A plastic connector socket is screwed to the flat top of a motor housing, over a window for wires. The joint between them must keep out dust and water jets (IP65).

With x rearward from the connector's front and y from its centre line, in mm:

- The socket's foot is 13 wide from x = 3 to 7, widens evenly to 24.8 at x = 11, and ends at x = 33. Its corners have a radius of 1.5.
- The window is 7.4 wide from x = 17 to 22.5, then 15.8 wide to x = 30.3.
- Four screws pass through 4 mm collars on the foot, at (14.5, ±8.8) and (19.9, ±7.7). The collars stand on the housing and hold the joint at 0.7 mm.
- A small dowel hole at (10.5, 7.1) in the housing must be covered too.
- The light plastic foot must not be bent by the seal.
- One per motor, 20,000 a year.

The gap is fixed at 0.7 mm by the collars, so the seal needs something soft that fills it with little force. Closed-cell EPDM foam, 1 mm thick, is squeezed by 30% and barely loads the foot. A steel-rule die cuts it from sheet.

The outline follows the foot. I don't seal the window and each screw separately, as the strips between them would be too thin to cut or handle. One opening, 16.8 by 19.7 mm, takes in the window and the two rear collars. Two round bays of 4.3 mm diameter widen it for the front collars. All screws then stand inside the sealed area.

The ring is about 2.6 mm wide at the sides and rear, and 1.45 mm at its narrowest, beside the front collars. The front stays solid and covers the dowel hole.

CAD program (FreeCAD, mm):

```python
"""Foot gasket."""

import FreeCAD as App
import Part
from FreeCAD import Vector

GASKET_T = 1  # closed-cell EPDM foam, free
STOP_D, STOP_PLAY = 4, 0.15  # collars on the sockets carry the screws' force past the foam


class Power:
    """Six-way connector for the phases, earth and brake. Its own x counts from the hood's front."""
    SCREWS = [(14.5, 8.8), (14.5, -8.8), (33.4, 0)]
    FOOT = [(3, 6.5), (7, 6.5), (11, 12.4), (33, 12.4)]  # half outline
    FOOT_SCREWS = [(19.9, 7.7), (19.9, -7.7)]
    WINDOW = [(17, 3.7), (22.5, 3.7), (22.5, 7.9), (30.3, 7.9)]  # half outline of the housing's window


def both_sides(half):
    return [*[Vector(x, -y, 0) for x, y in half], *[Vector(x, y, 0) for x, y in reversed(half)]]


def round_corners(shape, radius):
    upright = [e for e in shape.Edges if e.BoundBox.ZLength > GASKET_T / 2]
    return shape.makeFillet(radius, upright)


c, hole = Power, STOP_D / 2 + STOP_PLAY
rear, half = c.WINDOW[-1][0], c.FOOT_SCREWS[0][1] + hole

corners = both_sides(c.FOOT)
foot = Part.Face(Part.makePolygon(corners + corners[:1])).extrude(Vector(0, 0, GASKET_T))
gasket = round_corners(foot, 1.5)

front = c.SCREWS[0][0] - 1
opening = Part.makeBox(rear - front, 2 * half, GASKET_T, Vector(front, -half, 0))
gasket = gasket.cut(round_corners(opening, 1))
for x, y in c.SCREWS[:2]:
    gasket = gasket.cut(Part.makeCylinder(hole, GASKET_T, Vector(x, y, 0)))

result = gasket.removeSplitter()
Part.show(result)
```
